This axle carries one driven wheel of an indoor robot and couples it to a gear motor. Measured outward from the gearbox's face, two 20 × 42 × 12 mm ball bearings occupy 3 to 15 mm and 30 to 42 mm. The gearbox's 12 mm shaft reaches to 22 mm, with a 4 mm key from 6 to 20 mm. The wheel's nave lies from 72 to 103 mm, bored 17 mm with a 5 mm keyway; a steel washer 3 mm thick and 30 mm across is sunk in its inner face, and the wheel must be clamped against it from outside. At worst the tyre carries 410 N at 91 mm, and the motor gives 20 N m. Two a year, for dry rooms.

Everything here is concentric, so I turn it from C45 bar. The bearing seats are 20.01 mm, a light press. Between them a 26 mm collar, from 15 to 30 mm, keeps the inner rings apart.

The wheel overhangs. At the outer bearing's face the moment is 410 × 49 mm = 20 N m, or about 26 MPa in solid 20 mm steel. The 12 mm bore for the gearbox shaft therefore ends before the outer bearing begins.

That bore is blind, so its keyway ends in a 5.5 mm cross hole where the slotting tool can run out. The hole lies in the thick collar.

At 72 mm the axle steps down to 16.98 mm, and the step bears on the steel washer. The axle ends 0.5 mm inside the nave, so an M8 end screw clamps the wheel and not the axle's end.

The model, in FreeCAD:

```python
"""Axle."""

import math
import FreeCAD as App
import Part
from FreeCAD import Vector

LEAD = 0.5  # lead-in chamfer
PITCH = {3: 0.5, 4: 0.7, 5: 0.8, 6: 1.0, 8: 1.25, 10: 1.5, 12: 1.0}  # ISO coarse; M12 is fine

NAVE_L = 31
WHEEL_Z = 72
AXLE_D, AXLE_SEAT, AXLE_COLLAR = 20.01, 17, 26  # 20 k6 for the bearings
AXLE_BEARING, AXLE_BEARINGS_Z = (20, 42, 12), (3, 30)  # 6004
GEARBOX_SHAFT = 12


def hole(d, z0, z1):
    return Part.makeCylinder(d / 2, abs(z1 - z0), Vector(0, 0, min(z0, z1)))


def tapped(m, mouth, end):
    """A blind thread, with the tap drill's hole beyond it."""
    return hole(m, mouth, end).fuse(hole(tap_drill(m), end, end + math.copysign(2 * PITCH[m], end - mouth)))


def tap_drill(m):
    return round(m - PITCH[m] + 0.01, 1)


def reamed(d, mouth, end):
    return hole(d, mouth, end).fuse(hole(round(d - 0.2, 1), end, end + math.copysign(1, end - mouth)))


def turned(*corners):
    """Revolves an outline of (diameter, z) or (diameter, z, chamfer) about z."""
    points, outline = [Vector(c[0] / 2, 0, c[1]) for c in corners], []
    for k, (point, corner) in enumerate(zip(points, corners)):
        beside = (points[k - 1], points[(k + 1) % len(points)])
        outline += [point + (other - point).normalize() * corner[2] for other in beside] if len(corner) > 2 else [point]
    face = Part.Face(Part.makePolygon(outline + [outline[0]]))
    return face.revolve(Vector(0, 0, 0), Vector(0, 0, 1), 360)


def keyseat(width, depth, d, z0, z1):
    """A round-ended keyseat on the +x side of a shaft."""
    x, r = d / 2 - depth, width / 2
    low, high = z0 + r, z1 - r
    outline = Part.Wire([
        Part.LineSegment(Vector(x, r, low), Vector(x, r, high)).toShape(),
        Part.Arc(Vector(x, r, high), Vector(x, 0, z1), Vector(x, -r, high)).toShape(),
        Part.LineSegment(Vector(x, -r, high), Vector(x, -r, low)).toShape(),
        Part.Arc(Vector(x, -r, low), Vector(x, 0, z0), Vector(x, r, low)).toShape(),
    ])
    return Part.Face(outline).extrude(Vector(d - x, 0, 0))


def keyway(width, reach, z0, z1):
    return Part.makeBox(reach, width, z1 - z0, Vector(0, -width / 2, z0))


AXLE_START, AXLE_END = AXLE_BEARINGS_Z[0] + 0.5, WHEEL_Z + NAVE_L - 0.5
WHEEL_KEY = 5
WHEEL_KEY_Z = WHEEL_Z + 5
WHEEL_KEY_L = 20
GEARBOX_KEY = 4
GEARBOX_KEYWAY = GEARBOX_SHAFT / 2 + 1.8
GEARBOX_KEYWAY_L = 19
KEYWAY_RELIEF = 5.5  # a cross hole at the blind keyway's end, for the slotting tool to run out in

inner, outer = AXLE_BEARINGS_Z[0] + AXLE_BEARING[2], AXLE_BEARINGS_Z[1]
axle = turned((0, AXLE_START), (AXLE_D, AXLE_START, LEAD), (AXLE_D, inner), (AXLE_COLLAR, inner, 0.3), (AXLE_COLLAR, outer, 0.3), (AXLE_D, outer),
              (AXLE_D, WHEEL_Z, 0.2), (AXLE_SEAT - 0.02, WHEEL_Z), (AXLE_SEAT - 0.02, AXLE_END, LEAD), (0, AXLE_END))
axle = axle.cut(reamed(GEARBOX_SHAFT, AXLE_START, AXLE_START + 22))
axle = axle.cut(keyway(GEARBOX_KEY, GEARBOX_KEYWAY, AXLE_START, AXLE_START + GEARBOX_KEYWAY_L))
axle = axle.cut(Part.makeCylinder(KEYWAY_RELIEF / 2, AXLE_COLLAR, Vector(0, 0, AXLE_START + GEARBOX_KEYWAY_L), Vector(1, 0, 0)))
axle = axle.cut(keyseat(WHEEL_KEY, 3, AXLE_SEAT, WHEEL_KEY_Z, WHEEL_KEY_Z + WHEEL_KEY_L))
axle = axle.cut(tapped(8, AXLE_END, AXLE_END - 18))

result = axle.removeSplitter()
Part.show(result)
```
